- Holds the stator and the front bearing of a 10,000 rpm servo motor, which plugs into the rear of a gearbox.
- Gearbox: bore 90 mm, 34 mm deep, outside 100 mm. Three M5 countersunk screws come in radially, 15 mm from its rear end. Grease must not get out.
- Front bearing: 6006-2RZ (30x55x13 mm, sealed on both sides), starting level with the gearbox's rear end. It must hold the rotor axially.
- Stator: 80.1 by 150 mm, starting 38 mm behind that level, with a 5.2 mm hole for a set screw, 2.5 mm deep, halfway along. Its windings add 16 mm at each end, 72 mm across. Peak torque is 13.7 Nm, and it may reach 120 °C.
- Behind it: an end shield with an 80 mm spigot, 8 mm long, and four M4 screws.
- Room: 125 mm across.
- 100 a year.

The stator's heat has to get out through this wall, so I choose aluminium, turned from 6061 bar. The wall round the stator is 8 mm thick, just enough to hold the shield's M4 threads in its middle.

Aluminium grows away from steel. From 20 to 120 °C an 80 mm fit opens by about 0.093 mm. A shrink fit of 0.1 mm is therefore only just tight when hot, so a radial M5 set screw also keys the stator.

The front spigot is 22 mm long, enough to carry the three radial threads. Its O-ring groove lies close to the shoulder, so the ring never crosses a screw hole on its way in. But the ring then sits only 4 mm inside the gearbox and the screws 15 mm, so grease can reach the screw holes, and under dry heads it would creep out. The ring alone doesn't keep the grease in, so I have the three countersunk heads set in sealant, all round the cone and on degreased seats. Whenever the motor comes out, the sealant has to be renewed.

The bearing sits between a shoulder and a circlip, which locates the rotor. Behind it the bore opens to 75 mm for the windings, then to 80 mm for the stator. The body is 218 mm long, so the rear winding clears the shield's spigot by 6 mm.

CAD program (OpenSCAD, mm):

```openscad
// Motor housing.

$fn = 192;
eps = 0.01;

PILOT_PLAY = 0.04;
PITCH = [[4, 0.7], [5, 0.8]];
TAP_DRILL = [[4, 3.3], [5, 4.2]];
DRILL_POINT = 140;
SEAL_GROOVE_W = 2.7;  // for a 2 mm cord
SEAL_GROOVE_DEPTH = 1.6;
B6006_D = 55;
B6006_W = 13;
CLIP_55 = [58, 2];  // diameter, width
CLIP_PLAY = 0.1;
MOTOR_L = 218;
BODY_D = 96;
MOTOR_PILOT_D = 90;
MOTOR_PILOT_L = 22;
MOTOR_SCREWS = 3;
MOTOR_SCREW_Z = -15;  // on the grease's side of the O-ring, so the screws' heads are set in sealant
MOTOR_SCREW_DEPTH = 8.7;
MOTOR_THROAT_D = 48;
STATOR_D = 80;
STACK_L = 150;
STACK_Z = 38;
WINDING_D = 72;
WINDING_L = 16;
STATOR_SCREW_D = 5;
STATOR_SCREW_L = 10;
SHIELD_SCREWS = 4;
SHIELD_SCREW_R = 44;
SHIELD_SCREW_ANGLE = 45;
SHIELD_SCREW_DEPTH = 13.5;

// The point or points of a corner [d, z, chamfer], between its neighbours.
function corner(before, p, after) =
    let (
        at = [p[0] / 2, p[1]],
        u = [before[0] / 2, before[1]] - at,
        v = [after[0] / 2, after[1]] - at
    )
    p[2] == undef ? [at] : [at + p[2] * u / norm(u), at + p[2] * v / norm(v)];

// The section of a turned piece, from its outline and its bore, both listed toward +Z.
module half_section(outside, inside) {
    corners = concat(outside, [for (i = [len(inside) - 1 : -1 : 0]) inside[i]]);
    n = len(corners);
    polygon([
        for (i = [0 : n - 1])
            each corner(corners[(i + n - 1) % n], corners[i], corners[(i + 1) % n])
    ]);
}

// A square groove from z on, in a shaft or bore of diameter d.
function groove(d, floor_d, z, width) =
    [[d, z], [floor_d, z], [floor_d, z + width], [d, z + width]];

function seal_groove(bore_d, z) =
    groove(bore_d - PILOT_PLAY, bore_d - 2 * SEAL_GROOVE_DEPTH, z, SEAL_GROOVE_W);

function point_length(d) = d / 2 / tan(DRILL_POINT / 2);

// How deep the core hole of a blind thread goes.
function core_depth(m, depth) = depth + 1.5 * lookup(m, PITCH) + 0.25;

// A hole down from the current place, over a narrower core hole that ends in the drill's point.
module blind_hole(d, depth, core_d, core) {
    rotate_extrude()
        polygon([
            [0, -core - point_length(core_d)],
            [core_d / 2, -core],
            [core_d / 2, -depth],
            [d / 2, -depth],
            [d / 2, eps],
            [0, eps]
        ]);
}

module tapped_hole(m, depth) {
    blind_hole(m, depth, lookup(m, TAP_DRILL), core_depth(m, depth));
}

function spaced(count, first = 0) = [for (k = [0 : count - 1]) first + k * 360 / count];

// A place on a round wall, with Z pointing outward.
module radial(angle, r, z) {
    rotate([0, 0, angle])
        translate([r, 0, z])
            rotate([0, 90, 0])
                children();
}

module circle_of(r, angles, z = 0) {
    for (a = angles)
        translate([r * cos(a), r * sin(a), z])
            children();
}

NOSE_SEAL_Z = 3;
SENSOR_SEAL_Z = -NOSE_SEAL_Z - SEAL_GROOVE_W;
MOTOR_SEAL_Z = SENSOR_SEAL_Z;  // by the shoulder, so that the O-ring crosses no screw hole on its way in
MOTOR_OUTSIDE = [
    [MOTOR_PILOT_D - PILOT_PLAY, -MOTOR_PILOT_L, 1],
    each seal_groove(MOTOR_PILOT_D, MOTOR_SEAL_Z),
    [MOTOR_PILOT_D - PILOT_PLAY, 0],
    [BODY_D, 0, 0.5],
    [BODY_D, MOTOR_L, 0.5]
];
MOTOR_INSIDE = [
    [B6006_D + 1, -MOTOR_PILOT_L, 0.5],
    [B6006_D + 1, -7],
    [B6006_D, -6],
    each groove(B6006_D, CLIP_55[0], -CLIP_55[1] - CLIP_PLAY, CLIP_55[1] + CLIP_PLAY),
    [B6006_D, B6006_W],
    [MOTOR_THROAT_D, B6006_W],
    [MOTOR_THROAT_D, STACK_Z - WINDING_L - 3],
    [WINDING_D + 3, STACK_Z - WINDING_L - 3],
    [WINDING_D + 3, STACK_Z],
    [STATOR_D, STACK_Z],
    [STATOR_D, MOTOR_L, 0.6]
];
SHIELD_SCREW_ANGLES = spaced(SHIELD_SCREWS, SHIELD_SCREW_ANGLE);

module motor_housing() {
    difference() {
        rotate_extrude()
            half_section(MOTOR_OUTSIDE, MOTOR_INSIDE);
        for (a = spaced(MOTOR_SCREWS))
            radial(a, MOTOR_PILOT_D / 2, MOTOR_SCREW_Z)
                tapped_hole(5, MOTOR_SCREW_DEPTH);
        circle_of(SHIELD_SCREW_R, SHIELD_SCREW_ANGLES, MOTOR_L)
            tapped_hole(4, SHIELD_SCREW_DEPTH);
        radial(0, BODY_D / 2, STACK_Z + STACK_L / 2)
            translate([0, 0, -STATOR_SCREW_L])
                cylinder(d = STATOR_SCREW_D, h = STATOR_SCREW_L + eps);
    }
}

motor_housing();
```
